- One side of a short belt conveyor; the same plate stands on both sides of two conveyors. 20 a year.
- Datum: the middle of the run, at the height of the roller axes.
- Rollers at +277 mm (driven) and -277 mm (idler), with 15 mm journals in two-bolt M6 bearings, bolts 53 mm apart, upright. The idler must shift 10 mm to tension the belt.
- A tensioning block is held by two M5 screws at -228 mm, 13 mm above and below the datum.
- The belt's bed has M5 threads at -170, 0 and +170 mm, 8 mm up.
- Sensor mounts use M4 screws 46 mm apart, centred at ±225 mm, 38 mm up.
- The deck lies 47 mm below the datum; M5 screws come up through it at ±190 mm.
- The belt's top is 33 mm up; boxes of 15 kg must not slide off sideways.
- The vehicle is 630 mm wide here.

One plate has to work on either hand, so nearly everything goes straight through: a bearing or sensor can then be screwed on from whichever face is outside. I cut it by laser from 10 mm aluminium 6061 and tap the threads on the drill press.

The thickness comes from the deck screws. They enter the lower edge, and an M5 thread leaves 2.5 mm of metal on each side. It also gives the M6 bearing screws 10 mm of thread.

The driven roller has an 18 mm hole, 1.5 mm clear round the journal. The idler has a slot of the same width with 10 mm of travel, between two 7.5 mm slots for its bearing's bolts. The bed's screws pass through 5.5 mm holes.

The plate is 630 mm long and 95 mm high. It stands on the deck and rises 15 mm above the belt, which makes it the boxes' guide.

The part in build123d (millimetres):

```python
"""Side plate."""

from functools import cache
from build123d import *

WIDTH = 630
DECK_Z = 755
WALL = 3
SIDE_X, SIDE_T, SIDE_H = (97, 446), 10, 95
CONVEYOR_X, CONVEYOR_W = sum(SIDE_X) / 2, SIDE_X[1] - SIDE_X[0] - SIDE_T
ROLLER_Y = 277
ROLLER_Z = 802
JOURNAL_D = 15
HOUSING_PITCH = 53
HOUSING_T = 6
TAKE_UP = 10
TAKE_UP_BLOCK = (14, 40, 22)
TAKE_UP_Y = -228
EYE_Y, EYE_Z, EYE_SCREWS = 225, (830, 902), 46
REFLECTOR_POST_T = 6
LEAD_IN = 0.5
PITCH = {2.5: 0.45, 3: 0.5, 4: 0.7, 5: 0.8, 6: 1, 8: 1.25}
CLEARANCE = {2.5: 2.9, 3: 3.4, 4: 4.5, 5: 5.5, 6: 6.6, 8: 9}
COUNTERBORE = {2.5: 5.2, 3: 6.2, 4: 7.8, 5: 9.5, 6: 11, 8: 15}
RIVET_NUT = {5: (7, 10.5, 6), 6: (9, 12, 7)}  # body, length as set, length of thread
CAP = "ISO4762"
BUTTON = "ISO7380"
SUNK = "ISO10642"
CUT = Mode.SUBTRACT
X, Y, Z = Vector(1, 0, 0), Vector(0, 1, 0), Vector(0, 0, 1)
HERE = Location()
SIDES = (-1, 1)


def about(half, middle=0):
    return (middle - half, middle + half)


def facing(point, way):
    """A place whose z points along way."""
    return Plane(origin=point, x_dir=Y if abs(way.X) > 0.9 else X, z_dir=way).location


def rect(u, v, r=0):
    with BuildSketch(mode=Mode.PRIVATE) as sketch:
        with Locations((sum(u) / 2, sum(v) / 2)):
            Rectangle(abs(u[1] - u[0]), abs(v[1] - v[0]))
        if r:
            fillet(sketch.vertices(), r)
    return sketch.sketch


def discs(d, points=((0, 0),)):
    with BuildSketch(mode=Mode.PRIVATE) as sketch:
        with Locations(*points):
            Circle(d / 2)
    return sketch.sketch


def slots(w, travel, points, angle=0):
    with BuildSketch(mode=Mode.PRIVATE) as sketch:
        with Locations(*points):
            SlotCenterToCenter(travel, w, rotation=angle)
    return sketch.sketch


def prism(sketch, axis, span, mode=Mode.ADD):
    """Extrudes a sketch, drawn in (y, z), (x, z) or (x, y), over a span of the axis "x", "y" or "z"."""
    low, high = sorted(span)
    plane = {"x": Plane.YZ.offset(low), "y": Plane.XZ.offset(-high), "z": Plane.XY.offset(low)}[axis]
    return extrude(plane * sketch, high - low, dir=plane.z_dir, mode=mode)


def block(x, y, z, r=0, mode=Mode.ADD):
    return prism(rect(x, y, r), "z", z, mode)


def turned(profile, places=(HERE,), mode=Mode.ADD):
    """Revolves a closed profile of (diameter, z) about the z axis of each place."""
    solid = Solid.revolve(Face(Wire.make_polygon([(d / 2, 0, z) for d, z in profile])), 360, Axis.Z)
    return add([solid.moved(at) for at in places], mode=mode)


def bore(d, depth, at):
    """A seat with a lead-in, sunk from a place whose z points out of the metal."""
    turned([(0, 0), (d + 2 * LEAD_IN, 0), (d, -LEAD_IN), (d, -depth), (0, -depth)], [at], CUT)


def tapped(m, depth, places, blind=False):
    """A thread at its major diameter; a blind one ends in its core hole and the drill's point."""
    core, below = round(m - PITCH[m], 2), depth + 2 * PITCH[m]
    turned([(0, 0), (m, 0), (m, -depth), *([(core, -depth), (core, -below), (0, -below - 0.3 * core)] if blind else [(0, -depth)])], places, CUT)


def threads(m, depth, places):
    return [{"male": False, "d": m, "pitch": PITCH[m], "from": list(at.position), "to": list((at * Pos(0, 0, -depth)).position)} for at in places]


class Screws(list):
    """The seats of a set of like screws; each seat's z points to the head. grip: from the seat to where the thread begins."""

    def __init__(self, kind, m, length, grip, points, way=Z, frames=(HERE,)):
        super().__init__(frame * facing(point, way) for frame in frames for point in points)
        self.kind, self.m, self.length, self.grip = kind, m, length, grip
        self.name = f"{kind} M{m}x{length}"
        self.depth = length - grip + 1.5 * PITCH[m]

    def seats(self, at, part, down=0):
        """The seats that fall on a piece which stands at at, in its own coordinates."""
        box, own = part.bounding_box(optimal=False), [at.inverse() * seat * Pos(0, 0, -down) for seat in self]
        return [seat for seat in own if all(low - 1 <= v <= high + 1 for low, v, high in zip(box.min, seat.position, box.max))]

    def clear(self, piece, at=HERE, sunk=0):
        """Clearance holes, countersunk for such heads, or counterbored to the depth sunk."""
        d, head = CLEARANCE[self.m], 2.24 * self.m
        mouth = [(0, sunk), (COUNTERBORE[self.m], sunk), (COUNTERBORE[self.m], 0), (d, 0)] if sunk else [(0, 0), (d, 0)]
        if self.kind == SUNK:
            mouth = [(0, 0), (head, 0), (d, (d - head) / 2)]
        turned([*mouth, (d, -self.grip), (0, -self.grip)], [seat * Pos(0, 0, self.grip) for seat in self.seats(at, piece.part, self.grip)], CUT)

    def tap(self, piece, at=HERE, through=0):
        """Tapped holes: blind, or through a wall of that thickness."""
        tapped(self.m, through or self.depth, self.seats(at, piece.part, self.grip), blind=not through)

    def rivet(self, piece, at, wall):
        """Holes for flush rivet nuts, in a wall too thin to tap."""
        for seat in self.seats(at, piece.part, self.grip):
            bore(RIVET_NUT[self.m][0], wall, seat)

    def sleeve(self, piece, at, down):
        """Holes through a box tube; the wall at the depth down lets in a spacer, so that the screw can't crush the tube."""
        self.clear(piece, at)
        turned([(0, 0), (COUNTERBORE[self.m], 0), (COUNTERBORE[self.m], -WALL), (0, -WALL)], self.seats(at, piece.part, down), CUT)

    def below(self, down):
        return [seat * Pos(0, 0, -down) for seat in self]

    def threads(self, at, part, through=0):
        return threads(self.m, through or self.depth, self.seats(at, part, self.grip))


SIDE_PLATES = [facing((side * x, 0, ROLLER_Z), X) for side in SIDES for x in SIDE_X]  # own x across the vehicle, own y up
OUTWARD = [Pos(side * CONVEYOR_X, 0, ROLLER_Z) * facing((way * (CONVEYOR_W / 2 + SIDE_T), 0, 0), X * way) for side in SIDES for way in (-side, side)]  # their outer faces
UPRIGHT = [at * Rot(0, 0, 0 if (at * Pos(0, 1, 0)).position.Z > ROLLER_Z else 180) for at in OUTWARD]
IDLER_BEARINGS, DRIVEN_BEARINGS = ([at * Pos(y, 0, 0) for at in OUTWARD] for y in (-ROLLER_Y, ROLLER_Y))
TAKE_UP_BLOCKS = [at * Pos(TAKE_UP_Y, 0, 0) for at in OUTWARD]
REFLECTOR_POSTS, SENSOR_HOODS = ([at * Pos(y, 0, 0) for at in UPRIGHT[k::2] for y in (-EYE_Y, EYE_Y)] for k in range(2))
EYE_SPAN = tuple(z - ROLLER_Z for z in EYE_Z)
EYE_SCREW_V = EYE_SPAN[0] + 10


def at_z(points, z):
    return [(u, v, z) for u, v in points]


DECK_SCREWS = Screws(CAP, 5, 16, WALL, [(side * x, y, DECK_Z - WALL) for side in SIDES for x in SIDE_X for y in (-190, 190)], -Z)
BED_SCREWS = Screws(BUTTON, 5, 20, SIDE_T, [(y, 8, 0) for y in (-170, 0, 170)], Z, UPRIGHT)
HOUSING_HOLES = [(0, side * HOUSING_PITCH / 2) for side in SIDES]
DRIVEN_SCREWS = Screws(CAP, 6, 16, HOUSING_T, at_z(HOUSING_HOLES, HOUSING_T), Z, DRIVEN_BEARINGS)
BLOCK_SCREWS = Screws(CAP, 5, 30, TAKE_UP_BLOCK[2], [(0, side * 13, TAKE_UP_BLOCK[2]) for side in SIDES], Z, TAKE_UP_BLOCKS)
EYE_HOLES = [(side * EYE_SCREWS / 2, EYE_SCREW_V) for side in SIDES]
POST_SCREWS = Screws(BUTTON, 4, 16, REFLECTOR_POST_T, at_z(EYE_HOLES, REFLECTOR_POST_T), Z, REFLECTOR_POSTS)


@cache
def make_side_plate():
    at, z = SIDE_PLATES[0], about(SIDE_T / 2)
    with BuildPart() as plate:
        block(about(WIDTH / 2), (DECK_Z - ROLLER_Z, DECK_Z - ROLLER_Z + SIDE_H), z, 8)
        prism(discs(JOURNAL_D + 3, [(ROLLER_Y, 0)]) + slots(JOURNAL_D + 3, TAKE_UP, [(-ROLLER_Y, 0)]), "z", z, CUT)
        prism(slots(7.5, TAKE_UP, [(-ROLLER_Y, v) for _, v in HOUSING_HOLES]), "z", z, CUT)
        BED_SCREWS.clear(plate, at)
        for screws in (DRIVEN_SCREWS, BLOCK_SCREWS, POST_SCREWS):
            screws.tap(plate, at, SIDE_T)
        DECK_SCREWS.tap(plate, at)
    return plate.part


result = make_side_plate()
```
